When a research drone rolls onto its back, this piece keeps the floor off one propeller. From the hub axis and the arms' centre plane, it is bolted by one M3 at radius 75 mm to a plate at height 6.5 mm, leaves a dome at radius 95 mm through a notch 12 mm wide with its top at height 10 mm, and ends on a post's outer face at radius 433 mm, with M3 bolts at heights 37 and 63 mm. The propeller sweeps radii 163 to 417 mm at height 49 mm, its stud reaches 64 mm, and a ring of 285 mm radius is to rest on this piece at height 143 mm; the load is 25 N downward on the crown, and 18 are made a year.

An arch from hub to post clears the propeller with one strip, 7 x 1.5 mm, which also passes the dome's notch. The foot lies flat on the plate, turns up at 72°, rolls over to a level crown with its top at 143 mm, falls at 38° and ends flat against the post.

Taken as a straight bar built in at both ends, 25 N on 358 mm gives 1.1 N m at mid-span, or 426 MPa on 2.6 mm³. The arch lowers that, but soft aluminium would still be at risk, so the strip is 7075-T6, which yields at about 500 MPa. At the ends the holes leave 3.6 mm of width, or 1.35 mm³, and the straight bar's 1.1 N m there would give 829 MPa, so the holes depend on the arch. Taken as a half circle of 179 mm radius, built in at both ends, it carries 0.11 x 25 N x 179 mm = 0.49 N m there, or 365 MPa, which holds.

Hard strip dislikes sharp bends. The tightest inner radius is 8 mm, where the foot turns up, and the crown's bends are 185 and 170 mm. Handbooks ask about five times the thickness for 7075-T6 of this gauge, or 7.5 mm; a 6 mm bend, only four times, may crack. At 8 mm the strip still clears the top of the dome's notch by over 0.5 mm. The strip has rounded edges. It is cut to length, drilled 3.4 mm, bent, rolled and painted.

CAD program (FreeCAD, mm):

```python
"""Upper hoop."""

import math
import FreeCAD as App
import Part
from FreeCAD import Vector

M3_LOOSE = 3.4
ARM_W = 10
HUB_BOLTS = (48, 75)  # radii; tightened to 1 N m from above; this piece takes the outer one
PLATE_T = 1.5
PLATE_TOP = ARM_W / 2 + PLATE_T
POST_R = 430
POST_T = 3
FOOT_IN = HUB_BOLTS[1] - 6
STRIP_EDGE = 0.4  # the strip comes with its edges rolled round
HOOP_W, HOOP_T, HOOP_HEEL, HOOP_HEEL_BEND = 7, 1.5, 97, 8  # 7075-T6 may crack if bent tighter than five thicknesses
HOOP_RISE, HOOP_RISE_BEND, HOOP_CROWN = 72, 185, 143
HOOP_SHOULDER, HOOP_FALL, HOOP_FALL_BEND, HOOP_KNEE_BEND, HOOP_END = 350, 38, 170, 12, 30
BAND_Z = 50
PERF_PITCH = 6.5
BOLT_ROWS = (-2, 2)  # the lower bolt is the longer, and stands out past its nut
BAND_BOLTS = [BAND_Z + row * PERF_PITCH for row in BOLT_ROWS]


def tan(degrees):
    return math.tan(math.radians(degrees))


def arcs(points, radii):
    """Start, middle and end of the arc that rounds each inner corner of a line of straights."""
    found = []
    for before, corner, after, radius in zip(points, points[1:], points[2:], radii):
        back, on = (before - corner).normalize(), (after - corner).normalize()
        half = back.getAngle(on) / 2
        reach = radius / math.tan(half)
        found.append((corner + back * reach, corner + (back + on).normalize() * (radius / math.sin(half) - radius), corner + on * reach))
    return found


def wire(straights, bends):
    """Straights and arcs in turn, starting with a straight."""
    edges = []
    for straight, bend in zip(straights, bends):
        edges += [Part.LineSegment(*straight).toShape(), Part.Arc(*bend).toShape()]
    edges += [Part.LineSegment(*straight).toShape() for straight in straights[len(bends):]]
    return Part.Wire(edges)


def strip_run(corners, inner_radii, thickness):
    """The straights and arcs of a bent strip's middle line."""
    points = [Vector(x, 0, z) for x, z in corners]
    bends = arcs(points, [r + thickness / 2 for r in inner_radii])
    ends = [points[0], *[p for arc in bends for p in (arc[0], arc[2])], points[-1]]
    return list(zip(ends[::2], ends[1::2])), bends


def strip_section(radius, height, thickness, width):
    """Rectangle with rounded corners, square to X."""
    y, z = width / 2, thickness / 2
    corners = [Vector(radius, a, height + b) for a, b in ((-y, -z), (y, -z), (y, z), (-y, z))]
    bends = arcs(corners + corners[:2], [STRIP_EDGE] * 4)
    sides = [(previous[2], bend[0]) for previous, bend in zip(bends[-1:] + bends, bends)]
    return wire(sides, bends)


def round_edged_strip(corners, inner_radii, thickness, width):
    """Flat strip that starts along +X and is bent in the XZ plane."""
    middle = wire(*strip_run(corners, inner_radii, thickness))
    radius, height = corners[0]
    section = strip_section(radius, height, thickness, width)
    return middle.makePipeShell([section], True, False).removeSplitter()


def hoop_line():
    foot, crown, end = PLATE_TOP + HOOP_T / 2, HOOP_CROWN - HOOP_T / 2, POST_R + POST_T + HOOP_T / 2
    corners = [(FOOT_IN, foot), (HOOP_HEEL, foot), (HOOP_HEEL + (crown - foot) / tan(HOOP_RISE), crown), (HOOP_SHOULDER, crown),
               (end, crown - (end - HOOP_SHOULDER) * tan(HOOP_FALL)), (end, HOOP_END)]
    return corners, [HOOP_HEEL_BEND, HOOP_RISE_BEND, HOOP_FALL_BEND, HOOP_KNEE_BEND]


def bolt_hole(centre, axis):
    return Part.makeCylinder(M3_LOOSE / 2, 8, centre - axis * 4, axis)


def band_bolt_holes():
    return [bolt_hole(Vector(POST_R + POST_T, 0, z), Vector(1, 0, 0)) for z in BAND_BOLTS]


strip = round_edged_strip(*hoop_line(), HOOP_T, HOOP_W)
hoop = strip
for hole in [bolt_hole(Vector(HUB_BOLTS[1], 0, PLATE_TOP), Vector(0, 0, 1)), *band_bolt_holes()]:
    hoop = hoop.cut(hole)

result = hoop
Part.show(result)
```
